A core clamp is a 5 mm steel channel, and tie rods pull on one of its flanges with 10 kN each. Without help that flange would bend. Two stiffeners per rod, one on each side of its nut, should lead the pull into the web. Design the stiffener.

Take the corner where web and flange would meet inside the channel as zero. The flange reaches 40 out and the web 110 up; the bend between them has a 5 mm inside radius. The rod stands 22 out, with a 24 mm washer under its nut, and the stiffeners' middle planes are 22.5 to either side of it. It works in hot oil. Yearly need: 19,200.

Each piece takes half a rod's pull, 5 kN, 22 mm out from the web: 110 N m. A 5 mm triangle of S235 handles that. It matches the channel's thickness, so the welds suit both.

It runs 70 up the web and 38 along the flange, 2 short of the flange's edge, to leave a ledge for the fillet. At the web, 62 mm of height carry the moment with 34 MPa. Both tips are blunt, 8 mm, because a sharp one would burn away in welding. The inner corner is cut off by 8 x 8, which clears the channel's bend.

At 5 thick, two of them leave 40 mm round the nut, enough for the 24 mm washer and a spanner from the end. With 19,200 a year a blanking die pays, and the corners are rounded to 2.5 to suit it.

CAD program (CadQuery, mm):

```python
"""Clamp gusset. One on each side of a tie rod's nut, between flange and web."""

import cadquery as cq

WELD_RELIEF = 8
BEAM_T = 5
GUSSET_W = 38
GUSSET_H = 70
GUSSET_NOSE = 8

corners = [(WELD_RELIEF, 0), (GUSSET_W, 0), (GUSSET_W, GUSSET_NOSE), (GUSSET_NOSE, GUSSET_H), (0, GUSSET_H), (0, WELD_RELIEF)]

result = (
    cq.Workplane("YZ")
    .polyline(corners)
    .close()
    .extrude(BEAM_T / 2, both=True)
    .edges("|X")
    .fillet(BEAM_T / 2)
)
```
